This piece joins a toy dinosaur's leg to its torso, is the hip's bearing, and links the leg to a rocker that makes the legs swing oppositely. Origin on the hip axis; y outward from the toy's middle, mm.

- Torso: bore from y = 23.7 to 31.2, narrowing outward from 18.4 to 18.3; the piece enters from inside and must not pull out.
- Leg: flat seat at y = 32.2 in an 18.1 recess. It has two 2.7 key holes, right through its wall, which is 1.3 thick there, at ±6.4 along the lever's line, and two pilots for 2.2 screws at ±5 across it.
- Rocker: a 6 mm ball, 3 thick, centred 22 from the axis at y = 22.4. It slides along the lever as both swing 15° each way.
- A lead's plug, 5.8 x 4.5, must pass through the middle.

A 20 N push along the body, feet held, puts 40 N on the ball. The journal takes about 200 N. Needed: 120,000 a year, one design for both sides.

A bearing that swings dry or lightly greased in ABS, with a ball sliding in it, suggests acetal. Moulding gives the journal, lever and keys in one piece.

The journal is 18 mm at the flange and narrows to 17.85 by its draft, with 0.2 mm a side in the torso. It is hollow, for an even wall and for the leads. Its end wall has a 7.6 x 5 mm window for the plug, with the two screw holes above and below and the two keys at its ends. The keys carry the turning load, so the screws only clamp.

A 24 mm flange, 3 mm thick, bears on the torso's inner face with 0.15 mm of play and stops the leg from pulling out. The lever grows from it. Its slot is 6.2 mm wide and 6.2 mm long, so that the ball can move along it as the angles change. The bars beside the slot are at least 2.4 mm wide, and 3 mm at their roots. The slot's outer end is held by the bars alone. Even if one bar carried the 40 N by itself, as a cantilever with the ball 3.6 mm from its root at full swing, it would see 40 x 3.6 / (3 x 3² / 6) = 32 MPa, about half of acetal's yield stress.

CAD program (build123d, mm):

```python
"""Hip connector. The hip's hollow journal and its lever, whose slot takes a ball of the rocker. Its y is the left hip's."""

import math
from build123d import *

WALL = 2.0
PLAY = 0.15  # between the flange and the torso's inner face
LEG_Y = 42
THIGH_IN = 10.5
FAR = 45
SMALL_SCREW = {"d": 2.2, "length": 6.5, "head": 4.2, "high": 1.83, "pilot": 1.75, "clear": 2.5, "boss": 4.6, "recess": 4.6}
HIP_HUB = (22.4, 23.7)
HIP_JOURNAL_D, HIP_PILOT, HIP_SCREW_AT, HIP_KEY = 18, 0.7, 5, (6.4, 2.6)  # two pegs key it to the leg: radius and diameter
PLUG_WINDOW = (7.6, 5)  # passes a JST PHR-2 plug, 5.8 x 4.5
LEVER_THICK = 3
LEVER_SLOT = (19.2, 25.4)
BALL_D = 6


def tan(degrees):
    return math.tan(math.radians(degrees))


def xz(point, y=0.0):
    return Vector(point[0], y, point[1])


def moved_in(corners, by):
    """The corners of an anticlockwise outline whose edges are each moved inward."""
    out = []
    for k, corner in enumerate(corners):
        p, a, b = xz(corner), xz(corners[k - 1]), xz(corners[(k + 1) % len(corners)])
        u, v = (p - a).normalized(), (b - p).normalized()
        along = (u + v).normalized()
        turn = u.X * along.Z - u.Z * along.X
        inward = Vector(-along.Z, 0, along.X) * (by[k - 1] + by[k]) / (2 * u.dot(along))
        out.append(p + inward + along * (by[k - 1] - by[k]) / 2 * turn / (turn * turn + 0.12))
    return out


def polygon(points):
    return Face(Wire.make_polygon(points))


def turned(at, profile):
    """A round feature about an axis across the robot at (x, z), from a profile of (radius, y)."""
    face = polygon([Vector(at[0], y, at[1] - r) for r, y in profile])
    return Solid.revolve(face, 360, Axis(xz(at), (0, 1, 0)))


def post(at, d, y0, y1, draft=0.6):
    """A round post of diameter d at y0, which widens toward y1 by its draft."""
    return turned(at, [(0, y0), (d / 2, y0), (d / 2 + abs(y1 - y0) * tan(draft), y1), (0, y1)])


def rectangle(x0, x1, z0, z1):
    return [(x0, z0), (x1, z0), (x1, z1), (x0, z1)]


def patch(corners, grow=0.0, y0=-3, y1=FAR, draft=0.0):
    """An anticlockwise outline with rounded corners (x, z, rounding), grown all round, from y0 to y1; it narrows toward y1 by its draft."""

    def rim(y, out):
        points, edges = [p + Vector(0, y, 0) for p in moved_in(corners, [-out] * len(corners))], []
        arm = lambda i, j: points[i] + (points[j] - points[i]) * min(corners[i][2] / math.dist(corners[i][:2], corners[j][:2]), 0.45)
        for i in range(len(points)):
            j = (i + 1) % len(points)
            edges += [Edge.make_bezier(arm(i, i - 1), points[i], arm(i, j)), Edge.make_line(arm(i, j), arm(j, i))]
        return Wire(edges)

    if draft:
        return Solid.make_loft([rim(y0, grow), rim(y1, grow - abs(y1 - y0) * tan(draft))], ruled=True)
    return Solid.extrude(Face(rim(y0, grow)), (0, y1 - y0, 0))


def peg(at, d, root, tip, draft=0.0):
    """A peg with a lead-in; one that grips has no draft."""
    r = d / 2 - abs(tip - root) * tan(draft)
    return turned(at, [(0, root), (d / 2, root), (r, tip - math.copysign(0.4, tip - root)), (r - 0.3, tip), (0, tip)])


def plug_window(y0, y1):
    """About the hip axis; its long side lies along the lever."""
    return patch([(x * PLUG_WINDOW[0], z * PLUG_WINDOW[1], 0.8) for x, z in rectangle(-0.5, 0.5, -0.5, 0.5)], 0, y0, y1)


r, flange, end = HIP_JOURNAL_D / 2, HIP_HUB[1] - PLAY, LEG_Y - THIGH_IN + HIP_PILOT
back, (near, far), half = flange - LEVER_THICK, LEVER_SLOT, BALL_D / 2 + 0.1
lever = [(-far - 2.2, -half - 2.2, 2), (-r, -7.2, 0.5), (-r, 7.2, 0.5), (-far - 2.2, half + 2.2, 2)]
with BuildPart() as connector:
    add(turned((0, 0), [
        (0, end), (r - 0.45, end), (r - 0.08, end - 0.4), (r, flange), (r + 3, flange), (r + 3, back), (r - 1.55, back),
        (r - 1.7, end - WALL), (0, end - WALL),
    ]))
    add([patch(lever, 0, back, flange), *(peg((way * HIP_KEY[0], 0), HIP_KEY[1], end - 1, end + 1.4) for way in (1, -1))])
    add(patch([(*corner, 0.6) for corner in rectangle(-far, -near, -half, half)], 0, back - 1, flange + 1), mode=Mode.SUBTRACT)
    add([post((0, way * HIP_SCREW_AT), SMALL_SCREW["clear"], end - 3, end + 1, 0) for way in (1, -1)], mode=Mode.SUBTRACT)
    add(plug_window(end - 3, end + 1), mode=Mode.SUBTRACT)

result = connector.part
```
